Each blade of a drone's rotor folds by hand about a bolt between two aluminium plates. The bolt must be fully tight while the blade still turns with light friction. A pivot piece has to make both possible.

- The bolt has a plain shank, 8 mm across, which reaches into both plates.
- The blade's plastic eye is 8.5 mm thick.
- A low-friction washer, 1.6 mm thick and 25 mm across, lies on each side of the eye, against the plates.
- The holes in eye and washers can be made to suit.
- At 2,400 rpm the blade pulls outward with about 3 kN.
- Rain and fertiliser dust; folded daily.
- 160,000 a year.

A sleeve as long as the stack lets the bolt clamp plate, sleeve and plate metal to metal, while eye and washers lie between. Its length is 8.5 + 2 × 1.6 = 11.7 mm. A longer sleeve would leave the blade loose, and a shorter one would brake it, so the ends are turned rather than sawn.

The outside is 13 mm. The 3 kN pull then presses on the eye with 3,000 / (13 × 8.5) = 27 MPa; on the bare 8 mm shank it would be 44 MPa, which is hard on a plastic eye that also turns there.

The bore is 8.1 mm, close to the shank, so the blade has little play. Stainless steel keeps the running surface free of rust, and the 303 grade cuts cleanly at 160,000 a year.

CAD program (build123d, mm):

```python
"""Blade sleeve. The bolt clamps both plates on this, metal to metal; its length sets the washers' grip on the blade."""

import math
from build123d import *

SHAFT_D = 15
BEARING_D = 32
BEARING_W = 9
BEARING_Z = (30, 57)
BLADE_BOLT = 8
BLADE_T = 8.5
FRICTION_T = 1.6
BLADE_SLEEVE = 13
BLADE_STACK = BLADE_T + 2 * FRICTION_T
SPINDLE_D = 8
SPINDLE_SPAN = 16
CUT = Mode.SUBTRACT


def outline(points, r=0, inset=0):
    """A face through corners (x, y) or (x, y, radius), moved in by inset."""
    spots = [Vector(*p[:2]) for p in points]
    sense = math.copysign(1, sum(a.cross(b).Z for a, b in zip(spots, spots[1:] + spots[:1])))
    runs = []
    for k, here in enumerate(spots):
        come, go = (here - spots[k - 1]).normalized(), (spots[(k + 1) % len(spots)] - here).normalized()
        turn = math.atan2(come.cross(go).Z, come.dot(go))
        left = Vector(0, 0, 1).cross(come + go).normalized()
        here = here + left * (sense * inset / math.cos(turn / 2))
        radius = points[k][2] if len(points[k]) > 2 else r
        radius = radius and max(radius - inset * sense * math.copysign(1, turn), 0.5)
        lead, bulge = radius * math.tan(abs(turn) / 2), math.copysign(radius, turn) * (1 / math.cos(turn / 2) - 1)
        runs.append((here - come * lead, here + left * bulge, here + go * lead) if radius else (here,))
    edges = []
    for run, after in zip(runs, runs[1:] + runs[:1]):
        edges += [Edge.make_three_point_arc(*run)] if len(run) > 1 else []
        edges.append(Edge.make_line(run[-1], after[0]))
    return Face(Wire(edges))


def posts(spots, d, z0, z1, draft=0, mode=Mode.ADD, on=Plane.XY):
    """Round bosses, d across at z0."""
    far, base = d / 2 - abs(z1 - z0) * math.tan(math.radians(draft)), Plane((0, 0, z0), z_dir=(0, 0, z1 - z0))
    one = Solid.make_cone(d / 2, far, abs(z1 - z0), base) if draft else Solid.make_cylinder(d / 2, abs(z1 - z0), base)
    add([on * (Pos(*at) * one) for at in spots], mode=mode)


def bores(spots, d, z0, z1, draft=0, on=Plane.XY):
    posts(spots, d, z0, z1, draft, CUT, on)


def turned(profile, mode=Mode.ADD, at=(Location(),)):
    """Revolves (radius, z) corners about z."""
    solid = Solid.revolve(Plane.XZ * outline(profile), 360, Axis.Z)
    add([place * solid for place in at], mode=mode)


CENTRE = [(0, 0)]
PITCH = {3: 0.5, 4: 0.7, 5: 0.8, 6: 1, 8: 1.25}


def drilled(holes):
    """Holes (places, d, depth, depth of thread or 0), each down the -z of its place."""
    for places, d, depth, thread in holes:
        core = (d - PITCH[d] if thread else d) / 2
        mouth = [(d / 2, 1), (d / 2, -thread), (core, -thread)] if thread else [(core, 1)]
        turned([(0, 1), *mouth, (core, -depth), (0, -depth - 0.6 * core)], CUT, places)


def sleeve(d, bore, z0, z1, holes=()):
    with BuildPart() as tube:
        posts(CENTRE, d, z0, z1)
        bores(CENTRE, bore, z0, z1)
        drilled(holes)
    return tube.part


SPACER_Z = (BEARING_Z[0] + BEARING_W, BEARING_Z[1])
SPACERS = {"outer": (BEARING_D - 0.2, 28, *SPACER_Z), "inner": (18.5, SHAFT_D + 0.2, *SPACER_Z), "spindle": (10.5, SPINDLE_D + 0.1, 5 - SPINDLE_SPAN / 2, SPINDLE_SPAN / 2 - 5),
           "blade": (BLADE_SLEEVE, BLADE_BOLT + 0.1, 0, BLADE_STACK)}

result = sleeve(*SPACERS["blade"])
```
